- Input gear of the reducer that turns a robot's tool flange.
- Sits on the reducer's 14 mm input shaft, which has a round-ended 5 mm key 14 long. Datum z = 0: the shaft's shoulder. A circlip holds the gear at z = 16.
- The reducer's fixed face lies 2 mm behind the shoulder.
- Driving pinion: module 2, 27 teeth, 80 mm away, teeth from z = 2 to 16.
- Pocket round the gear: 114 mm across, floor at z = 21.
- Torque 9 N m rated, 27 N m peak, reversing, at 1,050 rpm in grease.
- One per robot, 300 robots a year.

The space is flat and wide, so the gear is a plain disc. Centres of 80 mm and a 27-tooth pinion give it 53 teeth of module 2. That is 110 over the tips, 2 mm clear of the pocket all round.

Its teeth are 14 wide to match the pinion. A hub 26 across stands out 2 mm on the reducer's side and rests on the shaft's shoulder. It keeps the turning teeth 4 mm from the reducer's fixed face, and brings the length to the 16 mm between shoulder and circlip.

The keyway runs the full length, so the key bears along all 9 mm between its round ends. At peak the teeth carry 27 / 0.053 = 510 N.

The blank is turned from 16MnCr5, broached, hobbed and case-hardened. The bore is ground afterwards, since it alone centres the gear. No lightening holes are cut.

The model, in CadQuery:

```python
"""Input gear of the tool flange's reducer. Here z = 0 is its face at the circlip, and z runs toward the reducer: the shaft's shoulder is at z = 16."""

import math
import cadquery as cq

LEAD_IN = 0.5
KEYS = {12: (4, 4, 2.5), 14: (5, 5, 3), 19: (6, 6, 3.5), 24: (8, 7, 4), 30: (8, 7, 4), 35: (10, 8, 5)}  # DIN 6885: width, height, depth in the shaft
KEY_ROOM = 0.3  # over the key, in the hub
INPUT_D = 14
INPUT_HUB = 16
HAND_WHEEL = (2, 53)  # module, teeth
BACKLASH = 0.05  # modules, off each gear's teeth
TEETH_W = 14


def polar(r, angle):
    return r * math.cos(math.radians(angle)), r * math.sin(math.radians(angle))


def tip_r(gear):
    module, teeth = gear
    return module * (teeth + 2) / 2


def keyed_wheel(gear, bore, hub, length):
    """Teeth with a hub after them, with a chamfer on each square outside corner."""
    r, bore_r, hub_r, c = tip_r(gear), bore / 2, hub / 2, LEAD_IN
    return (
        cq.Workplane("XZ")
        .polyline([
            (bore_r, c), (bore_r + c, 0),
            (r - c, 0), (r, c),
            (r, TEETH_W - c), (r - c, TEETH_W),
            (hub_r, TEETH_W),
            (hub_r, length - c), (hub_r - c, length),
            (bore_r + c, length), (bore_r, length - c),
        ])
        .close()
        .revolve(360, (0, 0, 0), (0, 1, 0))
    )


def keyway(d, length):
    """The keyway of a hub, toward +X."""
    width, height, depth = KEYS[d]
    return cq.Workplane("XY").box(d / 2 + height - depth + KEY_ROOM, width, length, centered=(False, True, False))


def tooth_gap(module, teeth, backlash):
    """One gap of a 20 degree involute gear, about +X."""
    pitch, angle = module * teeth / 2, math.radians(20)
    base, root, top = pitch * math.cos(angle), pitch - 1.25 * module, pitch + 1.1 * module

    def involute(r):
        a = math.acos(base / r)
        return math.tan(a) - a

    def half(r):
        return math.degrees((math.pi / 2 + backlash) / teeth + involute(r) - involute(pitch))

    low = root + 0.3 * module
    flank = [polar(r, half(r)) for r in (low + (top - low) * k / 4 for k in range(5))]
    foot = polar(root, half(low) - math.degrees(0.2 * module / root))
    other = [(x, -y) for x, y in reversed(flank)]
    return (
        cq.Workplane("XY", origin=(0, 0, -0.1))
        .moveTo(foot[0], -foot[1])
        .lineTo(*foot)
        .lineTo(*flank[0])
        .spline(flank[1:], includeCurrent=True)
        .lineTo(top + module, 0)
        .lineTo(*other[0])
        .spline(other[1:], includeCurrent=True)
        .close()
        .extrude(TEETH_W + 0.2)
    )


def hob(gear):
    """The gaps between spur teeth, one of the teeth on +X."""
    module, teeth = gear
    gap = tooth_gap(module, teeth, BACKLASH).val()
    return (
        cq.Workplane("XY")
        .polarArray(0, 180 / teeth, 360, teeth)
        .eachpoint(lambda loc: gap.moved(loc))
    )


result = (
    keyed_wheel(HAND_WHEEL, INPUT_D, 26, INPUT_HUB)
    .cut(keyway(INPUT_D, INPUT_HUB))
    .cut(hob(HAND_WHEEL))
)
```
